A 60 mm fan with its finger guard, about 90 g together, hangs on the inside of this panel at the connector end of a server power supply and draws its air in through it. The fan's centre is on the case's centre line at z 47, with screw holes 50 apart and a 57 mm bore; heights are from the case's underside, and x runs back from its front edge to the outside of this panel at 250. The case is 85 wide and 86 high outside, in 1 mm sheet. Below, a board 78 wide leaves the case between z 6 and 7.6 and must not be touched. The base offers M3 screws on the far side at x 242.5, z 19.5 and 60, and on the near side at x 238, z 9.5, where its wall ends at z 14. The near side's skin is missing behind x 224 (behind x 231 below z 25), up to the cover's skirt, whose end slants from x 237.5, z 69.5 to x 247, z 83. The outside must stay flush, and 60,000 a year are needed.

Besides holding the fan, the panel has to fill a gap in the near side, so I let that edge wrap round the corner and run forward to x 224.8. Its outline follows the slanted end of the cover's skirt with a small gap. One stamping in 1 mm galvanised steel does both jobs.

The air opening has eight sides, 57 mm across, and its slanted sides also clear the fan's round bore. The sheet covers none of the blades' area. Four 6.9 mm countersinks sink the fan's screws.

The plate starts at z 9, which leaves 1.4 mm over the board.

Three tapped collars hold the panel. Two are in a far flange, 12 mm deep. The third is in a tab at the lower near corner, which steps in by one sheet and reaches down behind the base's wall. A top flange lies under the cover without screws.

CAD program (CadQuery, mm):

```python
"""Rear panel."""

import math
import cadquery as cq

LENGTH, WIDTH, HEIGHT = 250, 85, 86
T, BEND_R = 1.0, 1.0  # sheet, inside radius of its bends
CORNER = T + BEND_R
SIDE = WIDTH / 2  # outside of the skins
INNER = SIDE - T  # outside of the flanges and laps behind them
LOW_SEAM, HIGH_SEAM, GAP = 14, 69.5, 0.3
JOGGLE_ANGLE, JOGGLE_HIGH = 30, 2.6  # a lap steps in by one sheet
RELIEF = 1.2  # slits at the ends of laps
COVER_END, SKIRT_END = 248, 237.5
UPRIGHT_SEAM, PANEL_EAR_X, PANEL_EAR_Z = 224.8, 231, 25
REAR_BOTTOM = 9
REAR_TAB_X = 244
REAR_TAB_Z = 4.5
REAR_FLANGE, REAR_FAR_Z = 12, (13, 66)
COLLAR_HIGH = 1.1  # all that the sheet gives: four turns of M3
WAIST_Z = 19.5
BASE_REAR = (238, 9.5)
FAR_REAR = [(242.5, WAIST_Z), (242.5, 60)]
FAN_Z = 47
FAN_PITCH = 50
FAN_BORE = 57
FAN_FLAT = 27  # straight sides of the eight-sided opening


def folded(axis, start, end, line, t=T, r=BEND_R):
    """Sheet bent along its middle line, running from start to end of the axis."""
    plane, origin = {"x": ("YZ", (start, 0, 0)), "y": ("XZ", (0, end, 0)), "z": ("XY", (0, 0, start))}[axis]
    here, *corners, tip = [cq.Vector(*point) for point in line]
    flats = []
    for corner, after in zip(corners, corners[1:] + [tip]):
        way_in, way_out = (corner - here).normalized(), (after - corner).normalized()
        setback = (r + t / 2) * math.tan(way_in.getAngle(way_out) / 2)
        flats.append((here, corner - way_in * setback))
        here = corner + way_out * setback
    flats.append((here, tip))

    # one face of the sheet from start to tip, then the other face back
    out, back = [], []
    for p, q in flats:
        across = (q - p).normalized().cross(cq.Vector(0, 0, 1)) * (t / 2)
        out.append((p + across, q + across))
        back.insert(0, (q - across, p - across))
    first = back[-1][1]
    profile = cq.Workplane(plane, origin=origin).moveTo(first.x, first.y)
    for (p, q), *rest in (out, back):
        profile = profile.lineTo(p.x, p.y).lineTo(q.x, q.y)
        for p, q in rest:
            profile = profile.tangentArcPoint((p.x, p.y), relative=False).lineTo(q.x, q.y)
    return profile.close().extrude(end - start)


def block(x, y, z):
    """A box between two values on each axis."""
    size = [abs(b - a) for a, b in (x, y, z)]
    return cq.Workplane("XY").box(*size, centered=False).translate((min(x), min(y), min(z)))


def lap(side, seam, top):
    """Middle line of a skin that steps in behind its neighbour at the seam."""
    way = math.copysign(1, top - seam)
    run = T / math.tan(math.radians(JOGGLE_ANGLE))
    start = seam - way * (JOGGLE_HIGH + run) / 2
    return [(side * (SIDE - T / 2), start), (side * (INNER - T / 2), start + way * run), (side * (INNER - T / 2), top)]


def slit(side, x, z):
    """Room cut through a side's skin and lap."""
    return block(x, (side * (SIDE + 1), side * (INNER - T - 0.1)), z)


SKIN = SIDE - T / 2  # middle of a side's skin
SLANT = [(SKIRT_END, HIGH_SEAM), (COVER_END - 1, HEIGHT - CORNER - 1)]  # end of the near skirt

x, top, bottom = LENGTH - T / 2, HEIGHT - T - CORNER, LOW_SEAM + GAP
near, far, front = CORNER - SIDE, INNER - CORNER, PANEL_EAR_X + GAP
a, b = FAN_BORE / 2, FAN_FLAT / 2

skirt_room = (
    cq.Workplane("XZ", origin=(0, -INNER, 0))
    .polyline(
        [(UPRIGHT_SEAM, HIGH_SEAM - GAP)]
        + [(sx + GAP, sz - GAP) for sx, sz in SLANT]
        + [(UPRIGHT_SEAM, SLANT[1][1] - GAP)]
    )
    .close()
    .extrude(T)
)
opening = (
    cq.Workplane("YZ", origin=(LENGTH, 0, FAN_Z))
    .polyline([(a, b), (b, a), (-b, a), (-a, b), (-a, -b), (-b, -a), (b, -a), (a, -b)])
    .close()
    .extrude(-T)
    .edges("|X")
    .fillet(3)
)

panel = (
    block((LENGTH - T, LENGTH), (near, far), (REAR_BOTTOM, top))
    .union(folded("y", near + 1, far, [(x, top - 1), (x, HEIGHT - 1.5 * T), (LENGTH - REAR_FLANGE, HEIGHT - 1.5 * T)]))
    .union(folded("z", *REAR_FAR_Z, [(x, far - 1), (x, INNER - T / 2), (LENGTH - REAR_FLANGE, INNER - T / 2)]))
    .union(folded("z", bottom, SLANT[1][1] - GAP, [(x, near + 1), (x, -SKIN), (UPRIGHT_SEAM, -SKIN)]))
    .cut(skirt_room)
    .cut(slit(-1, (UPRIGHT_SEAM, front), (bottom, PANEL_EAR_Z + GAP)))
    .cut(slit(-1, (front, REAR_TAB_X + RELIEF), (bottom, bottom + JOGGLE_HIGH + T / 2)))
    .union(folded("x", front, REAR_TAB_X, [(-SKIN, WAIST_Z)] + lap(-1, bottom, REAR_TAB_Z)))
    .cut(opening)
    .copyWorkplane(cq.Workplane("YZ", origin=(LENGTH, 0, FAN_Z)))
    .rarray(FAN_PITCH, FAN_PITCH, 2, 2)
    .cskHole(5.5, 6.9, 90)
)

# extruded collars tapped M3
for side, spots in ((-1, [BASE_REAR]), (1, FAR_REAR)):
    seats = cq.Workplane("XZ", origin=(0, side * INNER, 0)).pushPoints(spots)
    inward = side * (T + COLLAR_HIGH)
    panel = panel.union(seats.circle((3 + T) / 2).extrude(inward))
    panel = panel.cut(seats.circle(3 / 2).extrude(inward))

result = panel
```
